- The hinge pin at the foot of a rock breaker's boom. It stands still in the turret while the boom swings on it.
- Measured from the middle plane, both sides alike: bronze bushes of 80 mm bore from 66 to 156 mm, turret supports of 80 mm bore from 168 to 245 mm.
- Wanted play: 0.2 mm.
- Load: up to 610 kN across the pin, with shocks. It acts toward the boom's side when the boom is low, and upward when it is high. When the lift cylinders pull, up to 500 kN acts the other way.
- Grease enters at one end, by an M16 x 1.5 nipple, and has to come out between the bushes.
- On that end lies a 12 mm retaining plate with a 51.6 mm hole. It rests on the support's outer face and stops the pin from turning and sliding. Its arm, bolted to the turret, points away from the boom, 10° below level.
- Fitted from one side, in the field.
- 40 a year.

With each load placed in the middle of its bearing, 305 kN acts on a lever of 95 mm. That is 29 kNm, or about 580 MPa in a 79.8 mm pin. The true value is lower, since the pressure moves toward the gaps, but structural steel would still bend. So the pin is 42CrMo4, turned, hardened and ground, which also gives the bushes a hard surface.

The body ends in a shoulder flush with the support, 490 mm over both supports. From there a 50 mm spigot, 20 mm long, passes through the retaining plate, which is welded to it. This steel cracks beside a cold weld, so spigot and plate are first warmed to 250 to 300 °C, and cool slowly afterwards. A 0.8 mm fillet eases the shoulder. The far end runs on 3 mm with a chamfer, to find the bores.

The grease way is 14.5 mm wide at first and 8 mm for the last 80 mm only, which keeps the thin drill short. A 5 mm cross hole lets the grease out at the middle. Bending is full there, and a cross hole raises the stress at its edge up to three times, past the 650 MPa at which 42CrMo4 of this size yields. On the stretched side, repeated shocks could start a crack. So the plate is welded with its arm pointing the way the hole looks, away from the boom: there the 610 kN only squeezes the hole. A pull of 500 kN still stretches it, with about 475 MPa before that rise, so that hole is the spot to watch in an overload test, and to check for cracks whenever the pin is out.

The model, in build123d:

```python
"""Foot pin."""

from collections import namedtuple
from build123d import *

LEAD_IN = 1
CHEEK_IN, CHEEK_T = 170, 50
BOOM_W = 300
DOUBLER_T = 40
LINK_T = 30
BIG_PIN, SMALL_PIN, PIN_PLAY, PIN_LEAD = 80, 70, 0.2, 3
SPIGOT_D = 50
SPIGOT_L = 20
SHOULDER_R = 0.8
PIN_NIPPLE_D = 16
NIPPLE_DEPTH = 10
GREASE_STEP, GREASE_BORE, GREASE_BORE_L, GREASE_CROSS = 14.5, 8, 80, 5
COLLAR_L = 25
LUG_T = 30
EYE_GAP = 84
SHIM_GAP = 2
FORK_PROUD, FORK_SHIM_T = 2, 2
NOSE_HALF = 135
END_COLLAR_L = 40
CROSS_HOLE = 16.5
FORK_OUT = BOOM_W / 2 + DOUBLER_T + COLLAR_L
CHEEK_OUT = CHEEK_IN + CHEEK_T
LUG_OUT = EYE_GAP / 2 + LUG_T
NOSE_OUT = NOSE_HALF + SHIM_GAP
BRACKET_T = 25
BRACKET_IN = NOSE_OUT + FORK_SHIM_T + FORK_PROUD
BRACKET_OUT = BRACKET_IN + BRACKET_T
UP, DOWN = (Align.CENTER, Align.CENTER, Align.MIN), (Align.CENTER, Align.CENTER, Align.MAX)


def aim(point, direction):
    return Location(Plane(origin=point, z_dir=direction))


Pin = namedtuple("Pin", "diameter length collar outlet", defaults=(0, 0))
PINS = {"Foot pin": Pin(BIG_PIN, 2 * (CHEEK_OUT + COLLAR_L)), "Lift base pin": Pin(BIG_PIN, CHEEK_T + EYE_GAP + LUG_T, outlet=(CHEEK_T - LUG_T) / 2),
        "Elbow pin": Pin(BIG_PIN, 2 * FORK_OUT), "Cylinder pin": Pin(SMALL_PIN, 2 * LUG_OUT), "Link pin": Pin(SMALL_PIN, 2 * (NOSE_OUT + LINK_T), END_COLLAR_L),
        "Knee pin": Pin(BIG_PIN, 2 * (NOSE_OUT + LINK_T), END_COLLAR_L, outlet=None), "Bracket pin": Pin(SMALL_PIN, 2 * (BRACKET_OUT + COLLAR_L))}


def drill(point, out, diameter, depth):
    """A flat-bottomed hole into the face that looks along out."""
    with Locations(aim(point, out)):
        Cylinder(diameter / 2, depth, align=DOWN, mode=Mode.SUBTRACT)


def grease_depth(length, outlet):
    return length / 2 - outlet + SPIGOT_L + GREASE_CROSS


def make_pin(diameter, length, collar, outlet):
    """The retaining plate is welded on the spigot; grease goes down the middle, and out between the bushes.

    Z runs along the pin, with the nipple's end up. Z = 0 is the outer face of the far support, so the brief's middle plane lies at Z = 245.
    """
    with BuildPart() as pin:
        with Locations((0, 0, length)):
            Cylinder((diameter - PIN_PLAY) / 2, length + collar + PIN_LEAD, align=DOWN)
        chamfer(pin.edges().sort_by(Axis.Z)[0], PIN_LEAD)
        Cylinder(SPIGOT_D / 2, length + SPIGOT_L, align=UP)
        chamfer(pin.edges().sort_by(Axis.Z)[-1], LEAD_IN)
        fillet(pin.edges().filter_by(GeomType.CIRCLE).filter_by_position(Axis.Z, length - 1, length + 1).sort_by(SortBy.RADIUS)[0], SHOULDER_R)
        if outlet is not None:
            deepest = grease_depth(length, outlet)
            for size, depth in ((GREASE_BORE, deepest), (GREASE_STEP, deepest - GREASE_BORE_L), (PIN_NIPPLE_D, NIPPLE_DEPTH)):
                drill((0, 0, length + SPIGOT_L), (0, 0, 1), size, depth)
            with Locations((0, 0, length + SPIGOT_L - deepest + GREASE_BORE_L)):
                Cone(0, GREASE_STEP / 2, 0.3 * GREASE_STEP, align=DOWN, mode=Mode.SUBTRACT)
            drill((diameter / 2, 0, length / 2 + outlet), (1, 0, 0), GREASE_CROSS, diameter / 2)
        if collar:
            drill((0, diameter / 2, -collar / 2), (0, 1, 0), CROSS_HOLE, diameter)
    return pin.part


result = make_pin(*PINS['Foot pin'])
```
